Carries a removable cloth ring on a window cleaning robot and turns it on the glass. Datum: wheel axis, glass z = 0; mm.
- Shaft Ø7.95 from above, end at z 12, with flats 5 apart over 10 mm. M3 screw from below, washer Ø9.
- Torque 1.5 N m, 2.1 N m at the motor's limit.
- Cloth ring: back face z 16.5, 2 thick, flat to radius 54.5, bore Ø100. It has six slots 8.4 wide; their outer walls, at radius 51.27, reach down to z 9.
- The ring goes on and off by hand, but stays on against 33 N of suction.
- A felt seal, radii 32 to 38, rubs on the wheel's back at z 18.5.
- 2.5 l/s of air passes inside the seal; little may leak by the slots.
- Cloth below z 3, but its hem up to z 16 outside radius 55; fixed parts above z 22, but from z 20 at radius 30 to 32, and a boss from z 21.1 at radius 22.6 to 30.3.
- Wet. Two per robot, 120,000 a year.

Springy catches, a smooth back for the felt and a low price point to ABS, injection moulded in one piece.

**Torque.** The shaft's seat has no draft, so the flats bear along about 8.6 mm. Their edges press with T / (⅔ × 3.1² × 8.6): 27 MPa at 1.5 N m and 38 MPa at the limit. That is near ABS's yield, so stalls must be short. Twelve gussets keep the hub from spreading.

**Air.** Between the hub's disc, radius 21, and the flange's bore, radius 30, only twelve ribs cross. About 1,270 mm² stays open, and the air passes at 2 m/s.

**Ring.** Six ribs end in a cone that centres the ring before six pointed catches find their slots. Barbs 0.6 mm high hook under the slot walls; I estimate 110 N to pull the ring straight off and 25 N to peel it. The catches stand 0.05 mm from those walls, so little air leaks.

CAD program (build123d, mm):

```python
"""Cleaning wheel."""

import math
from build123d import *

WALL = 2  # outer mouldings
DRAFT = 1
PIN_DRAFT = 0.6  # ribs, bosses and bores
PLAY = 0.2  # between mouldings that go into each other
SHUT_OFF = 3  # the least lean of faces on which a mould's halves shut
PAD_R = 72.5
CLOTH_T = 3
RING_R, RING_BORE_R = PAD_R - CLOTH_T, 50
RING_Z = 16.5
RING_FLAT_R = 54.5
WHEEL_RIBS = 12
RIB_T = 1.4
RIB_Z = 4
WHEEL_TOP = RING_Z + WALL
HUB_Z, HUB_DISC_R, HUB_D, WHEEL_PORT_R = 10, 21, 14, 30  # the air passes between the hub's disc and the port's edge
GUSSET_Z, GUSSET_R = 20.5, 14  # gussets over the ribs keep the shaft's flats from spreading the hub: their top, and where they begin to slope
CATCHES, CATCH_W, CATCH_R, CATCH_Z, CATCH_TIP_Z, CATCH_GAP = 6, 8, 51.2, 9, 6, 0.05  # the small gap keeps the air out
BARB, BARB_RAMP = 0.6, 57  # 30 N to press the ring on; 110 N to pull it straight off, 25 N to peel it off by its edge
CATCH_POINT = 2
CENTRING = 2.5
BUSH_BORE = 8
SHAFT_Z = HUB_Z + WALL
FLATS = 5
FLATS_L = 10
SHAFT_THREAD = 3
WASHER = (3.2, 9, 0.8)  # ISO 7093 M3


def lean(height, angle=DRAFT):
    return abs(height) * math.tan(math.radians(angle))


def peg(d, z0, z1, angle=PIN_DRAFT, mode=Mode.ADD):
    """A round boss or hole of diameter d at z0, which narrows toward z1 (widens, if the angle is negative)."""
    ends = (d / 2, d / 2 - lean(z1 - z0, angle))[:: 1 if z1 > z0 else -1]
    with Locations((0, 0, (z0 + z1) / 2)):
        if angle:
            Cone(*ends, abs(z1 - z0), mode=mode)
        else:
            Cylinder(d / 2, abs(z1 - z0), mode=mode)


def drafted(outline, z0, z1, angle=DRAFT):
    """A prism that narrows from z0 to z1. outline(inset) draws its section."""
    with BuildPart() as prism:
        for z, inset in ((z0, 0), (z1, lean(z1 - z0, angle))):
            with BuildSketch(Plane.XY.offset(z)):
                outline(inset)
        loft(ruled=True)
    return prism.part


def rib(length, width, z0, z1, angle=PIN_DRAFT, corner=0):
    """A drafted bar along x that narrows from z0 to z1."""
    if corner:
        return drafted(lambda i: RectangleRounded(length - 2 * i, width - 2 * i, corner - i), z0, z1, angle)
    return drafted(lambda i: Rectangle(length - 2 * i, width - 2 * i), z0, z1, angle)


def profile(corners):
    """A face through corners (a, b) or (a, b, rounding)."""
    with BuildSketch() as face:
        with BuildLine():
            Polyline(*[c[:2] for c in corners], close=True)
        make_face()
        for c in corners:
            if len(c) > 2 and c[2] > 0:
                fillet(face.vertices().sort_by_distance((*c[:2], 0))[0], c[2])
    return face.sketch


def turned(corners):
    """The solid that a profile of (radius, height) gives about z."""
    with BuildPart() as solid:
        with BuildSketch(Plane.XZ):
            add(profile(corners))
        revolve(axis=Axis.Z)
    return solid.part


BARB_R = CATCH_R + CATCH_GAP + lean(RING_Z - CATCH_Z, PIN_DRAFT) + BARB
BARB_Z = CATCH_Z - lean(BARB + CATCH_GAP, 90 - BARB_RAMP)


def catch_half_width(z):
    return CATCH_W / 2 + lean(z, SHUT_OFF) - lean(RING_Z + 1, SHUT_OFF)


def barb_window():
    """The room over a barb, as wide as its catch. It widens upward."""
    with BuildPart() as window:
        for z in (BARB_Z, WHEEL_TOP + 1):
            with BuildSketch(Plane.XY.offset(z)), Locations((CATCH_R, 0)):
                Rectangle(CATCH_W / 2 + lean(z, SHUT_OFF), 2 * catch_half_width(z), align=(Align.MIN, Align.CENTER))
        loft(ruled=True)
    return window.part


hub_top, flange_r = SHAFT_Z + FLATS_L - 0.5, RING_FLAT_R - 0.5
with BuildPart() as ribs:
    for turn, end in ((0, CATCH_R - 4), (360 / WHEEL_RIBS, RING_BORE_R - PLAY)):  # every second one centres the ring
        with PolarLocations((end + HUB_D / 2) / 2, WHEEL_RIBS // 2, turn):
            add(rib(end - HUB_D / 2, RIB_T + 0.2, WHEEL_TOP, RIB_Z))
    edge = RING_BORE_R - PLAY  # their cone meets the ring before the catches do
    add(turned([(HUB_D / 2 + 1, HUB_Z + 1), (HUB_D / 2 + 1.2, HUB_Z - 1), (HUB_DISC_R, RIB_Z), (edge - CENTRING, RIB_Z), (edge + CENTRING, 2 * CATCH_TIP_Z - RIB_Z),
                (edge + CENTRING, RING_Z + 1), (WHEEL_PORT_R, RING_Z + 1), (HUB_DISC_R, HUB_Z + 1)]), mode=Mode.INTERSECT)
with BuildPart() as gussets:
    with PolarLocations(HUB_DISC_R / 2, WHEEL_RIBS):
        add(rib(HUB_DISC_R - 1, RIB_T + 0.2, SHAFT_Z, GUSSET_Z))
    add(turned([(0, SHAFT_Z), (HUB_DISC_R, SHAFT_Z), (GUSSET_R, GUSSET_Z), (0, GUSSET_Z)]), mode=Mode.INTERSECT)
with BuildPart() as catch:
    with BuildSketch(Plane.XZ):  # a lead-in of 26 degrees below the barb, the ramp above it
        back = CATCH_R + lean(RING_Z + 1 - CATCH_Z, PIN_DRAFT)
        add(profile([(CATCH_R - 1.4, RING_Z + 1), (CATCH_R - 1.1, CATCH_TIP_Z), (CATCH_R - 0.45, CATCH_TIP_Z), (BARB_R, BARB_Z - 0.2),
                     (BARB_R, BARB_Z), (back, CATCH_Z), (CATCH_R, RING_Z + 1)]))
    extrude(amount=CATCH_W, both=True)
    with BuildSketch(Plane.YZ):  # pointed, to find its slot
        half = catch_half_width(BARB_Z - 0.2)
        add(profile([(0, CATCH_TIP_Z), (half - CATCH_POINT, CATCH_TIP_Z), (half, BARB_Z - 0.2), (CATCH_W / 2, RING_Z + 1), (0, RING_Z + 1)]))
        mirror(about=Plane.YZ)
    extrude(amount=RING_R, mode=Mode.INTERSECT)
with BuildPart() as wheel:
    add(turned([(WHEEL_PORT_R, RING_Z), (flange_r, RING_Z), (flange_r, WHEEL_TOP, 0.5), (WHEEL_PORT_R, WHEEL_TOP)]))
    with PolarLocations(0, CATCHES):
        add(barb_window(), mode=Mode.SUBTRACT)
    peg(2 * HUB_DISC_R, HUB_Z, SHAFT_Z, 0)
    peg(HUB_D, SHAFT_Z, hub_top, DRAFT)
    peg(WASHER[1] + 4, HUB_Z, HUB_Z - 2.5, 3)  # collar round the screw
    add(ribs.part)
    add(gussets.part)
    with PolarLocations(0, CATCHES):
        add(catch.part)
    peg(WASHER[1] + 0.8, HUB_Z, HUB_Z - 2.5, -3, Mode.SUBTRACT)
    with BuildSketch(Plane.XY.offset(SHAFT_Z)):  # the shaft's seat has no draft, so that the flats bear all along it
        Circle(BUSH_BORE / 2 + 0.05)
        Rectangle(2 * BUSH_BORE, FLATS + 0.06, mode=Mode.INTERSECT)
    extrude(amount=hub_top - SHAFT_Z, mode=Mode.SUBTRACT)
    peg(SHAFT_THREAD + 0.4, HUB_Z, SHAFT_Z, 0, Mode.SUBTRACT)
    chamfer([e for e in wheel.edges().group_by(Axis.Z)[-1] if e.length < HUB_D], 0.4)

result = wheel.part
```
